The rear half of a drill chuck's turning sleeve is wanted, 5,000 a year. Stations run forward from its rear end. It turns on a body of 22.96 mm, whose 31.16 mm flange spans 19.5 to 24.5. Twenty-one 4 mm balls on a 27.1 mm circle, centred at 17.5, press it rearward with up to 14 kN. A jaw guide, 31.19 mm across, sits inside from 24.6, and its 37 mm rim rests on the piece's front end at 42.5. The guide's 3 mm drive pin stands out to 18 mm radius at station 40. A screwed-on hood, 42.8 mm across at its rear face, stops at 27.5. It has a 39.4 mm register 4 mm long, then an M39 x 1.5 thread from 33.5 to 43, and clamps with up to 19 kN. A collar lip of 39 mm bore covers the first 1.8 mm. A spanner with a 6 mm pin must be able to free the chuck.

Balls and running bores want a hard skin, while a fine thread would be brittle with one. I turn the shell from 16MnCr5 and case-harden it short of the thread. Bores, race, front face, register and shoulder are ground in one holding, so the hood and the guide run true to the body.

The bores are 23 and 31.2 mm, with 0.04 mm of play on the body, and the ball race has a 2.1 mm radius. The register is 39.39 mm. Ahead of it, a relief 36.8 mm across lets the threading tool start; its 2.8 mm wall sees at most (19,000 + 14,000) / 299 = 110 MPa on average.

The neck is 38.3 mm to pass under the collar's lip, and the band 42.8 to match the hood. Two blind spanner holes lie opposite each other for balance, with 2 mm of wall left behind their points. A notch, 3.1 mm wide and 4.5 long, opens forward so that the pin slides in with the guide.

The part in CadQuery (millimetres):

```python
"""Shell."""

from math import hypot, radians, tan
import cadquery as cq

EDGE, ROOT_R = 0.4, 0.5  # broken edges and the shoulder's radius; the chamfer at the large bore's front end
NECK_BORE_D = 23
SHELL_BORE_D = 31.2
RACE_R = 2.1
RACE_W = 4.02
FLANGE_AT = 35.5
SHELL_AT, SHELL_L = 16, 42.5
NECK_D, NECK_L, BEVEL_END, BAND_D, BAND_END = 38.3, 10.4, 12.8, 42.8, 27.5
SPANNER_D, SPANNER_DEPTH, SPANNER_MOUTH_D, SPANNER_Z = 6, 2.7, 7.4, 20.5
SPANNER_ANGLES = (0, 180)  # the second hole balances the first
THREAD_D = 39
THREAD_RELIEF_W = 3.15
THREAD_CHAMFER = 1
REGISTER_D, REGISTER_L, REGISTER_PLAY = 39.4, 4, 0.01  # ground seat that centres the hood
SHELL_RELIEF_D, NOTCH_W, NOTCH_L, NOTCH_ANGLE = 36.8, 3.1, 4.5, 75
SHELL_REGISTER_D, REGISTER_END = REGISTER_D - REGISTER_PLAY, BAND_END + REGISTER_L
SHELL_THREAD_Z = REGISTER_END + THREAD_RELIEF_W
RACE_Z = FLANGE_AT - RACE_W - SHELL_AT
DRILL_POINT = tan(radians(20))  # rise of a 140 degree point


def half_section(*points):
    """A turned piece's half section, through (diameter, z) points."""
    return cq.Workplane("XZ").polyline([(d / 2, z) for d, z in points]).close()


def corners(body, *points):
    """A turned piece's circular edges at (diameter, z) points."""
    return body.edges("%CIRCLE").filter(
        lambda e: any(hypot(e.radius() - d / 2, e.Center().z - z) < 1e-3 for d, z in points)
    )


floor, sink = BAND_D / 2 - SPANNER_DEPTH, (SPANNER_MOUTH_D - SPANNER_D) / 2

shell = half_section(
    (NECK_BORE_D, 0), (NECK_D, 0), (NECK_D, NECK_L), (BAND_D, BEVEL_END), (BAND_D, BAND_END),
    (SHELL_REGISTER_D, BAND_END), (SHELL_REGISTER_D, REGISTER_END), (SHELL_RELIEF_D, REGISTER_END),
    (SHELL_RELIEF_D, SHELL_THREAD_Z), (THREAD_D, SHELL_THREAD_Z), (THREAD_D, SHELL_L),
    (SHELL_BORE_D, SHELL_L), (SHELL_BORE_D, RACE_Z), (NECK_BORE_D, RACE_Z),
).revolve(360, (0, 0, 0), (0, 1, 0))
shell = corners(shell, (SHELL_BORE_D, RACE_Z)).fillet(RACE_R)
shell = corners(shell, (SHELL_REGISTER_D, BAND_END)).fillet(EDGE)
shell = corners(shell, (NECK_BORE_D, 0), (NECK_D, 0)).chamfer(EDGE)
shell = corners(shell, (SHELL_BORE_D, SHELL_L)).chamfer(ROOT_R)
shell = corners(shell, (THREAD_D, SHELL_L)).chamfer(THREAD_CHAMFER)

# countersunk blind holes for a pin spanner
spanner_hole = (
    cq.Workplane("XY", origin=(0, 0, SPANNER_Z))
    .polyline([
        (floor - SPANNER_D / 2 * DRILL_POINT, 0), (floor, SPANNER_D / 2), (BAND_D / 2 - sink, SPANNER_D / 2),
        (BAND_D / 2, SPANNER_MOUTH_D / 2), (BAND_D / 2, 0),
    ])
    .close()
    .revolve(360, (0, 0, 0), (1, 0, 0))
)
for angle in SPANNER_ANGLES:
    shell = shell.cut(spanner_hole.rotate((0, 0, 0), (0, 0, 1), angle))

# the drive pin's notch
notch = (
    cq.Workplane("XY")
    .box(THREAD_D / 2, NOTCH_W, NOTCH_L)
    .translate((SHELL_BORE_D / 2, 0, SHELL_L - NOTCH_L / 2))
    .rotate((0, 0, 0), (0, 0, 1), NOTCH_ANGLE)
)
result = shell.cut(notch)
```
